- One half of a front wheel that turns a robot's rubber track; two halves face each other on one axle. Distances are from the track's middle plane.
- Track: 64 mm wide, with a 5 mm carcass. It must run at a radius of 51 mm and be kept from walking sideways.
- On the middle plane the track has lugs 9 mm wide and 8 mm high, and an 8 mm tension bolt reaches in to the axle. Both need clearance.
- Bearing: 30 × 42 × 10 mm, from 9 to 19 mm. Inboard of it the axle has a 34 mm collar.
- Frame plates stand at 37 mm.
- Load: about 600 N on each half when the robot reverses at full pull, plus side thrust from turning.
- Mud, grit and rain.
- 160 a year.

The wheel is round and its bearing seat must run true with the rim, so I turn it from 6061 and then mill the openings between the spokes.

The inner face stands 6 mm from the middle plane. Two halves thus leave a 12 mm gap, which passes the 9 mm lugs and the 8 mm bolt. The rim is 102 mm across. At 32.5 mm, just past the track's edge, a flange rises to 120 mm: 9 mm high, so it covers the whole 5 mm carcass. It ends at 35 mm, 2 mm short of the frame.

The bearing presses in from outside against a 3 mm lip, whose 38 mm bore clears the axle's collar. Six spokes, 5 mm wide and 13 mm deep, join hub and rim. The track presses about 6.5 mm outboard of the spokes' middle, so they also bend: even if one spoke took all 600 N, it would see about 37 MPa. The openings save weight and let mud out.

CAD program (CadQuery, mm):

```python
"""Idler. One half of a front wheel; its bright flange guides the track's edge."""

import cadquery as cq

LEAD_IN = 0.5  # chamfer on seats, spigots and shaft ends
PRESS = 0.02

TRACK_WIDTH = 64
IDLER, IDLER_FLANGE = (-438, 207, 51), 60
GUIDE_GAP = 12
IDLER_BEARING = (30, 42, 10)  # bore, outside, width
IDLER_SEAT = 9
SPOKES = 6
SPOKE_FILLET = 5.5
IDLER_SPOKES = (48, 96, 5)


def spoke_windows(hub, rim, spoke):
    """The openings between the spokes of a wheel, one of which lies on +x."""
    return (
        cq.Sketch()
        .circle(rim / 2)
        .circle(hub / 2, mode="s")
        .parray(rim / 4, 0, 360, SPOKES)
        .rect(rim / 2 + 1, spoke, mode="s")
        .reset()
        .vertices()
        .fillet(SPOKE_FILLET)
    )


bore, outside, width = IDLER_BEARING
seat = (outside - PRESS) / 2  # N7, for a housing of aluminium
rim, edge, web = IDLER[2], TRACK_WIDTH / 2 + 0.5, IDLER_SEAT + width
inside, top = rim - 2.5, edge + 2.5

idler = (
    cq.Workplane("XZ")
    .polyline([
        (19, GUIDE_GAP / 2),
        (rim - 1, GUIDE_GAP / 2),
        (rim, GUIDE_GAP / 2 + 1),
        (rim, edge),
        (IDLER_FLANGE, edge),
        (IDLER_FLANGE, top - LEAD_IN),
        (IDLER_FLANGE - LEAD_IN, top),
        (inside + LEAD_IN, top),
        (inside, top - LEAD_IN),
        (inside, web),
        (seat + LEAD_IN, web),
        (seat, web - LEAD_IN),
        (seat, IDLER_SEAT),
        (19, IDLER_SEAT),
    ])
    .close()
    .revolve(360, (0, 0, 0), (0, 1, 0))
)
windows = cq.Workplane("XY").placeSketch(spoke_windows(*IDLER_SPOKES)).extrude(web)

result = idler.cut(windows)
```
